- Holds a camera and a Wi-Fi board in the nose of a small quadcopter, through vibration and hard landings.
- Datum: centreline x = 0; y = 0 at the front of the camera's head, positive toward the tail; z = 0 at the tops of two posts in the body.
- Posts: 3.2 across at (±8.6, 2.9), each piloted for a 1.4 x 4 screw from above.
- Camera: head 8.5 x 8.5 and 3.5 deep, standing on a pedestal; the head's top is at z -0.15. A lens barrel 6.6 across points forward from z -4.4. A flat cable leaves its back at z -7.4.
- Wi-Fi board: upright, 21 wide and 0.8 thick, front face at y 9.7, top edge at z -0.05. Its lower corners stand in slots. A screening can, 15 wide, stands 1.6 proud of its front face and reaches up to z -1.8.
- The body's ribs begin 13.5 either side of the centreline.
- One is needed per craft, 100,000 a year.

Both bought parts already stand in the body and only need holding from above, so one piece with two screws can trap them both. I mould it in ABS as a flat plate, 1.1 mm thick, with everything hanging from its underside.

Round the camera hangs a skirt with 0.06 to 0.11 mm of room each side. That fixes where the lens points without squeezing the head. The skirt is open in front, 7 mm wide, for the barrel. It is 5.9 mm deep and ends above the flat cable, which therefore leaves freely.

Behind it two lips, 1.2 mm deep and 1 mm apart, straddle the top edge of the 0.8 mm Wi-Fi board and stop it from leaning. The plate's ears reach 10.6 mm out to the posts, short of the ribs. With the plate's back flat and the skirt and lips drafted one way, the mould parts on that back. The plate's rim and screw holes are straight, but at 1.1 mm high they still leave the mould.

The part in OpenSCAD (millimetres):

```openscad
// Camera holder. The brief's datum lies at (0, -45.9, -3.2) here; the axes point the same way.

$fn = 96;

DRAFT = 0.6;  // degrees, on skirt and lips; the pocket has 0.5, the screw holes none
CLEAR_D = 1.6;
LENS_Z = -7.6;
LENS_D = 6.6;
CAMERA_W = 8.5;
CAMERA_Y = -45.9;
CAMERA_L = 3.5;
HOLDER_Z = -3.2;
HOLDER_T = 1.1;
HOLDER_SCREWS = [[-8.6, -43], [8.6, -43]];
WIFI_Y = -36.2;
WIFI_T = 0.8;

half = CAMERA_W / 2 + 0.05;
back = CAMERA_Y + CAMERA_L + 0.05;
low = LENS_Z - 1.5;
reach = HOLDER_SCREWS[1][0] + 2;
slot_w = 4.6;

module hole(d, z0, z1, places = [[0, 0]]) {
    for (p = places)
        translate([p[0], p[1], min(z0, z1)])
            cylinder(d = d, h = abs(z1 - z0));
}

// A block with its full outline at the level root, narrowing toward the level tip.
module rib(x0, x1, y0, y1, root, tip, draft = DRAFT) {
    w = x1 - x0;
    l = y1 - y0;
    h = abs(tip - root);
    inset = h * tan(draft);
    translate([(x0 + x1) / 2, (y0 + y1) / 2, root])
        mirror([0, 0, tip < root ? 1 : 0])
            linear_extrude(height = h, scale = [1 - 2 * inset / w, 1 - 2 * inset / l])
                square([w, l], center = true);
}

module plate() {
    translate([0, 0, HOLDER_Z])
        linear_extrude(height = HOLDER_T) {
            hull()
                for (side = [-1, 1])
                    translate([side * (reach - slot_w / 2), HOLDER_SCREWS[0][1]])
                        circle(d = slot_w);
            translate([-half - 1.4, CAMERA_Y - 1.4])
                square([2 * half + 2.8, WIFI_Y + WIFI_T + 2.9 - CAMERA_Y]);
        }
}

difference() {
    union() {
        plate();
        rib(-half - 1.15, half + 1.15, CAMERA_Y - 1.2, back + 1.15, HOLDER_Z, low);
        // lips astride the Wi-Fi module's top edge
        for (y = [WIFI_Y - 1.1, WIFI_Y + WIFI_T + 0.1])
            rib(-half, half, y, y + 1, HOLDER_Z, HOLDER_Z - 1.2);
    }
    // pocket round the camera's head, open in front for its barrel
    rib(-half - 0.06, half + 0.06, CAMERA_Y - 0.11, back + 0.06, low - 0.1, HOLDER_Z - 0.1, 0.5);
    rib(-LENS_D / 2 - 0.2, LENS_D / 2 + 0.2, CAMERA_Y - 3, CAMERA_Y + 1, low - 0.1, HOLDER_Z - 0.1);
    hole(CLEAR_D, HOLDER_Z - 1, HOLDER_Z + 2, HOLDER_SCREWS);
}
```
